Design the cross piece that ties together two upright laminate plates at the nose of a drone. Their inner faces must be held parallel, 26 mm apart. Each plate is 2 mm thick and has a 3.2 mm hole on the common axis. An M3 x 8 socket screw comes in through each plate from outside, so the piece must offer a thread at both ends.

The plates guard a small camera, and nose-first landings will push and twist them. Assume up to 1,000 N of clamping from a well-tightened screw, which must not crush the laminate. Each gram at the nose counts. Screws get removed for repairs, so the threads will be used again and again. One per frame, 400 frames a year.

Repeated use of an M3 thread with little metal round it points to aluminium rather than plastic. The spacer is turned from 6061-T6, 5 mm in diameter and 26 mm long, the length being the gap itself. It weighs about 1 g.

A 2.5 mm bore runs right through. It is the tapping size for M3, so one drilling serves both ends. The threads are 8 mm deep. An 8 mm screw loses 2 mm in the plate and takes 6 mm of thread, twice its diameter, without reaching the end.

The end faces decide whether the laminate is crushed. I keep the outside chamfer to 0.1 mm and the thread mouth to 3.1 mm, which leaves about 10 mm² bearing on the plate. At 1,000 N that is 100 MPa. Ordinary 0.5 mm chamfers would take away most of that narrow ring.

The part in FreeCAD (millimetres):

```python
"""Nose spacer."""

import FreeCAD as App
import Part
from FreeCAD import Vector

SPACER_D = 5
POST_THREAD, POST_THREAD_L, POST_BORE = 3, 8, 2.5  # M3 at both ends of a through bore
POST_EDGE, POST_MOUTH = 0.1, 3.1  # small chamfers leave 10 mm2 of end face to bear on the plate
CAGE_X = 13
diameter = SPACER_D
length = 2 * CAGE_X

post = Part.makeCylinder(diameter / 2, length)
post = post.makeChamfer(POST_EDGE, [e for e in post.Edges if isinstance(e.Curve, Part.Circle)])
post = post.cut(Part.makeCylinder(POST_BORE / 2, length))
for z, direction in ((length, Vector(0, 0, -1)), (0, Vector(0, 0, 1))):
    end = Vector(0, 0, z)
    post = post.cut(Part.makeCylinder(POST_THREAD / 2, POST_THREAD_L, end, direction))
    # 90 degree countersink
    post = post.cut(Part.makeCone(POST_MOUTH / 2, 0, POST_MOUTH / 2, end, direction))

result = post.removeSplitter()
Part.show(result)
```
